A floor-mounted robot's cast base has a hand opening low on its left side. The opening needs a lid that a fitter can take off.

- The opening is 180 by 93 mm, in a flat cast rim 220 mm wide and 133 mm high.
- The rim has four M6 threads, at ±100 mm across and ±56.5 mm up from its middle.
- The rim's lower edge is 5 mm above the floor, and the lid must not reach below it.
- Boots and pallet trucks knock against it. Dust-tight sealing isn't asked for.
- Indoor use, with damp floors after cleaning.
- 200 a year.

The lid carries no working load; it has to stay flat on its rim and take knocks. A flat blank of 2 mm DC01 sheet does that without folds, since a rim 20 mm wide backs it on all sides. At 200 a year laser cutting needs no tool, and makes the outline and holes in one step. Powder coating protects the steel from wet floors.

The outline is the rim's own, 220 by 133 mm, so no edge stands out to catch a boot or reaches below the casting. The corners are rounded to 6 mm. Four 6.6 mm holes give the M6 screws 0.3 mm of play all round, enough for drilled threads in a casting. Each hole's centre is 10 mm from the nearest edges, in the middle of the rim.

CAD program (OpenSCAD, mm):

```openscad
// Side cover. X runs across from the rim's middle, Y up from the floor (the rim's middle is at 71.5), Z out from the rim.

$fn = 96;

CLEAR = 6.6;  // M6
FOOT_RELIEF = 5;
SIDE_Y = 110;
SIDE_Z = [FOOT_RELIEF, 138];
RIM = 20;  // round every covered opening
COVER_T = 2;
CORNER_R = 6;
eps = 0.01;

SIDE_MIDDLE = (SIDE_Z[0] + SIDE_Z[1]) / 2;
SIDE_SCREWS = [SIDE_Y - RIM / 2, (SIDE_Z[1] - SIDE_Z[0] - RIM) / 2];


module oblong(size, r) {
    offset(r = r)
        square([size[0] - 2 * r, size[1] - 2 * r], center = true);
}


module four(x, y) {
    for (sx = [-1, 1], sy = [-1, 1])
        translate([sx * x, sy * y, 0])
            children();
}


translate([0, SIDE_MIDDLE, 0])
    difference() {
        linear_extrude(COVER_T)
            oblong([2 * SIDE_Y, SIDE_Z[1] - SIDE_Z[0]], CORNER_R);
        four(SIDE_SCREWS[0], SIDE_SCREWS[1])
            translate([0, 0, -eps])
                cylinder(d = CLEAR, h = COVER_T + 2 * eps);
    }
```
